Between a plug-in unit's case and the busway, three live jaws run through one earthed tunnel. Design its upper half; a lower half meets it at mid-height.

Zero is the tunnel's centre line at the case's rear face; x is to the right, seen from the busway.

- The tunnel stands in a flange with an opening of 150.3 × 122.3 mm, corner radius 8 mm, and ends at the rail, 96 mm out.
- It encloses an insulating block 146.1 mm wide and 117.6 mm high, held from both sides by 6.3 mm screws, 51 mm out and 18 mm up.
- Two insulated jaw bolts, 30 mm in diameter, are put in from above at x = ±29, 76 mm out, and tightened to 5 N m.
- An earth spring hangs inside on an M6 screw at x = −57, 64 mm out. Its current must reach the case.
- Indoor use. Yearly need: 1,500.

A closed tunnel cannot be folded in one piece, because it would shut round the punch. Each half is therefore a U: here 150 mm wide, 61 mm high and 96 mm deep.

The material is 1.9 mm DC01, laser cut and folded. It is welded to the flange and the lower half, then coated with the case. The welds give the earth spring's current an unbroken steel path, but the spring's seat must be masked from the paint.

The outside corners have the flange's 8 mm radius, which makes the inside 6.1 mm. Between the bare sides 146.2 mm remain, only 0.1 mm more than the block. At 146.1 mm the block does not fit: about 0.07 mm of paint on each side takes 0.14 mm, which leaves it 0.04 mm too wide even between exact folds. The tunnel keeps its 150 mm, because the flange's opening lets it grow by only 0.3 mm; the block's designer is asked to narrow the block to 145.5 mm before either is made. That leaves 0.56 mm for folds that come out too narrow. The screws then pull each side inward by about 0.3 mm between exact folds, and by about 0.4 mm in a tunnel 0.3 mm too wide, the most that the flange's opening admits; the sheet takes this by bending.

Two 31.5 mm holes let the 30 mm jaw bolts drop in. The side holes are 7 mm, and the earth screw's is 6.6 mm.

All three phases share the tunnel. No steel ring closes round one phase alone, where its alternating field would heat the steel.

CAD program (FreeCAD, mm):

```python
"""Upper shroud."""

import FreeCAD as App
import Part
from FreeCAD import Vector

RIGHT = Vector(1, 0, 0)
UP = Vector(0, 0, 1)
HEAVY = 1.9
CLEAR = 7
RAIL_Y = -96
SHROUD_W = 150
SHROUD_H = 122
SHROUD_R = 8
JAWS = [(29, 27), (-29, 7), (29, -13)]  # phases A, B, C from the middle of the shroud
JAW_BOLT_Y = -76
BLOCK_Y = -42
BLOCK_LUG = Vector(20, 18, 14)
BLOCK_SCREW_ZS = (-18, 18)
BOSS_D = 30
EARTH_SCREW = Vector(-57, -64, SHROUD_H / 2)

BLOCK_SCREWS = [Vector(side * SHROUD_W / 2, BLOCK_Y - BLOCK_LUG.y / 2, z) for side in (-1, 1) for z in BLOCK_SCREW_ZS]


def holes(way, d, points, reach=8):
    """Cutters for round holes, to both sides of each point."""
    return [Part.makeCylinder(d / 2, 2 * reach, point - way * reach, way) for point in points]


def block(width, height, radius):
    """Block from the middle of the shroud out, with its two far corners rounded."""
    box = Part.makeBox(width, -RAIL_Y, height, Vector(-width / 2, RAIL_Y, 0 if upper else -height))
    corners = [
        e for e in box.Edges
        if e.BoundBox.YLength > -RAIL_Y / 2 and abs(e.CenterOfMass.z) > height / 2
    ]
    return box.makeFillet(radius, corners)


upper = True

top = (SHROUD_H / 2 - HEAVY / 2) * (1 if upper else -1)
outside = block(SHROUD_W, SHROUD_H / 2, SHROUD_R)
inside = block(SHROUD_W - 2 * HEAVY, SHROUD_H / 2 - HEAVY, SHROUD_R - HEAVY)
half = outside.cut(inside)

half = half.cut(holes(UP, BOSS_D + 1.5, [Vector(x, JAW_BOLT_Y, top) for x, _ in (JAWS[:2] if upper else JAWS[2:])]))
half = half.cut(holes(RIGHT, CLEAR, BLOCK_SCREWS))
half = half.cut(holes(UP, 6.6, [EARTH_SCREW]))

result = half.removeSplitter()
Part.show(result)
```
